This is the long member of a drone's retracting leg, between the pivoting holder at the top and the tee that carries the skid.

1. Measure from the floor of the holder's bore, which is 22.1 mm wide and 34 mm deep. The tube is glued in, and an M3 bolt crosses the bore at 5 mm.
2. The tee's bore is 22.05 mm wide and runs from 362 to 392 mm. A 4 mm spring pin crosses it at 382 mm, at right angles to the bolt, and keeps the skid square.
3. A spring collar with a 22.05 mm bore clamps on at 174 to 182 mm.
4. A hard landing bends the leg with 28 N m at the holder. It must not take a set.
5. A small servo lifts the leg, so weight counts.
6. 300 a year; grit and wet grass.

A servo has to lift this leg, so I want a hollow section, and three round bores fix its outside at 22 mm. Drawn 6061 tube with a 1.5 mm wall has a section modulus of 464 mm³. The landing's 28 N m then gives 60 MPa, a quarter of the yield stress, and the collar and the tee clamp on a firm wall.

Sawn to 392 mm, the tube fills both seats to their floors. The bolt gets a 3.4 mm hole 5 mm from one end. The pin gets a 4.1 mm hole 10 mm from the other. A 4 mm spring pin is wider than that until it is driven, so it springs against the tube as well, and grips hardest in the tee. One jig drills both at right angles. The bolt's clearance still lets the tube turn about 2 degrees each way in the holder, so a 4 mm rod through the pin's hole is held parallel to the holder's pivot while the glue sets. That sets the skid square. Both holes lie inside their seats, away from the free span. Anodising protects the tube from wet and grit.

The part in CadQuery (millimetres):

```python
"""Leg tube."""

import cadquery as cq

LEG_LENGTH = 414
LEG_D = 22
LEG_WALL = 1.5
LEG_START = 10
LEG_BOLT = 15
TEE_SEAT = -12
TEE_PIN, TEE_PIN_D = -22, 4  # a spring pin through tee and leg keeps the skid square and on
CLEAR = {2: 2.4, 2.5: 2.9, 3: 3.4, 4: 4.5}


def tube(d, wall, length):
    """Plain tube along z."""
    return cq.Workplane("XY").circle(d / 2).circle(d / 2 - wall).extrude(length)


def cross_hole(d, z, plane):
    return cq.Workplane(plane, origin=(0, 0, z)).circle(d / 2).extrude(LEG_D, both=True)


result = (
    tube(LEG_D, LEG_WALL, LEG_LENGTH + TEE_SEAT - LEG_START)
    .cut(cross_hole(CLEAR[3], LEG_BOLT - LEG_START, "XZ"))
    .cut(cross_hole(TEE_PIN_D + 0.1, LEG_LENGTH + TEE_PIN - LEG_START, "YZ"))
)
```
